Two of these drive the pinion of a half-turn actuator, so 800 are needed a year. One piece should serve both bores, which are mirror-placed. Datum: the piece's centre, Z along its axis, teeth toward +X.
- Bore 38 mm, 184 mm long, with damp compressed air at up to 7 bar on either end.
- Pinion: module 1.5, 24 teeth, 20°, 22 mm wide, its axis at X 32. Travel is 28.3 mm either way from the middle.
- The pinion's opening breaks into the bore up to 15.9 mm either side of the middle; no seal or guide may run over it.
- U-cups 38 x 32 x 3.2 and wear rings 38 x 35 x 5, two of each.
- Shock absorber in the +Z end: M20 x 1.5, 76 mm long, collar 23 x 2 mm. It pushes with 1590 N.
- An M10 stop screw meets the other end, 3.5 mm off the axis, with the same force.
- A 10 x 3 mm magnet faces -X, at the middle.
- A 4 mm setting pin enters from the side, 28.3 mm from the middle.

Stainless 420 suits damp air and can be hardened at the teeth. The piece is turned to 37.6 mm, so only the wear rings and seals touch the bore. It is 123 mm long: with 56.5 mm of travel it fills 179.5 of the 184 mm.

The wear rings sit at ±49 mm and the U-cups outside them at ±56 mm. At the end of travel the inner wear ring's edge stops 18.2 mm from the middle, 2.3 mm short of the pinion's opening.

Eighteen tooth gaps are cut in a 90 mm flat. At 7 bar one piston pushes 794 N through them, about 16 MPa of shear at one tooth's pitch line. The absorber's hole is 18.5 mm wide and leaves 2.9 mm under the tooth roots, or 2.1 mm where the last one lies over its thread.

There is a setting hole on each side, at opposite ends, so the same piece fits either bore. A 20 mm recess keeps steel away from the magnet's rim.

The part in FreeCAD (millimetres):

```python
"""Rack piston. Lies along Z with its teeth toward +X; the shock absorber screws into the +Z end. It has a timing hole for either bore."""

import math
import FreeCAD as App
import Part
from FreeCAD import Vector

DRILL_POINT = 0.3  # height of a 118 degree point per diameter
PRESSURE_ANGLE = 20
BACKLASH = 0.05  # taken off the teeth of each gear and rack
BORE_D = 38
BORE_Y = 32
TIMING_D, TIMING_DEPTH = 4, 4  # a setting pin through the housing holds each rack in place and upright while the pinion goes in
MODULE, TEETH = 1.5, 24
PITCH_R = MODULE * TEETH / 2
TURN = 180
RACK_OFFSET = PITCH_R * math.radians(TURN) / 2
RACK_D, RACK_L, RACK_FLAT_L, RACK_GAPS = 37.6, 123, 90, 18
RACK_PITCH_LINE = BORE_Y - PITCH_R
WEAR_D = 35
WEAR_W = 5
WEAR_AT = 49
RACK_GLAND_D, RACK_GLAND_W, RACK_GLAND_AT = 32, 3.7, 56  # for a U-cup 38 x 32 x 3.2
SHOCK_THREAD_D = 20
SHOCK_PITCH = 1.5
SHOCK_TAP = 25
SHOCK_HOLE = 78
SHOCK_COLLAR_T = 2
SHOCK_SEAT_D = 23.5
MAGNET_D = 10
MAGNET_SINK = 4
MAGNET_ROOM_D, MAGNET_ROOM_DEPTH = 20, 3.5  # keeps the rack's steel away from the magnet's rim


def bore(mouth, inward, d, depth):
    """Flat-bottomed hole."""
    return Part.makeCylinder(d / 2, depth, mouth, inward)


def drilled(mouth, inward, d, depth):
    """Blind hole that ends in the drill's point."""
    point = Part.makeCone(d / 2, 0, DRILL_POINT * d, mouth + inward * depth, inward)
    return bore(mouth, inward, d, depth).fuse(point)


def groove(inner, outer, at, width):
    """A groove round the Z axis."""
    base = Vector(0, 0, at - width / 2)
    return Part.makeCylinder(outer / 2, width, base).cut(Part.makeCylinder(inner / 2, width, base))


def rack_gaps(module, pitch_line, centres):
    """Tooth gaps along Z, open toward +X."""
    slope, half = math.tan(math.radians(PRESSURE_ANGLE)), math.pi * module / 4 + BACKLASH / 2
    root, tip = -1.25 * module, 1.2 * module
    gaps = []
    for z in centres:
        points = [(root, -half - root * slope), (tip, -half - tip * slope), (tip, half + tip * slope), (root, half + root * slope)]
        corners = [Vector(pitch_line + x, -RACK_D / 2, z + w) for x, w in points]
        profile = Part.Face(Part.makePolygon(corners + corners[:1]))
        gaps.append(profile.extrude(Vector(0, RACK_D, 0)))
    return gaps


end = RACK_L / 2
rack = Part.makeCylinder(RACK_D / 2, RACK_L, Vector(0, 0, -end))
rack = rack.makeChamfer(1, [e for e in rack.Edges if isinstance(e.Curve, Part.Circle)])
for side in (-1, 1):
    rack = rack.cut(groove(WEAR_D, BORE_D, side * WEAR_AT, WEAR_W))
    rack = rack.cut(groove(RACK_GLAND_D, BORE_D, side * RACK_GLAND_AT, RACK_GLAND_W))
rack = rack.cut(Part.makeBox(RACK_D, RACK_D, RACK_FLAT_L, Vector(RACK_PITCH_LINE + MODULE, -RACK_D / 2, -RACK_FLAT_L / 2)))
centres = [(k + 0.5 - RACK_GAPS / 2) * math.pi * MODULE for k in range(RACK_GAPS)]
for gap in rack_gaps(MODULE, RACK_PITCH_LINE, centres):
    rack = rack.cut(gap)

mouth, down = Vector(0, 0, end), Vector(0, 0, -1)
rack = rack.cut(drilled(mouth, down, SHOCK_THREAD_D - SHOCK_PITCH, SHOCK_HOLE))
rack = rack.cut(bore(mouth, down, SHOCK_THREAD_D, SHOCK_TAP))
rack = rack.cut(bore(mouth, down, SHOCK_SEAT_D, SHOCK_COLLAR_T))
for side in (-1, 1):
    rack = rack.cut(drilled(Vector(0, side * RACK_D / 2, -side * RACK_OFFSET), Vector(0, -side, 0), TIMING_D, TIMING_DEPTH))
back, forward = Vector(-RACK_D / 2, 0, 0), Vector(1, 0, 0)
rack = rack.cut(bore(back, forward, MAGNET_ROOM_D, MAGNET_ROOM_DEPTH))
rack = rack.cut(bore(back, forward, MAGNET_D + 0.1, MAGNET_SINK))

result = rack.removeSplitter()
Part.show(result)
```
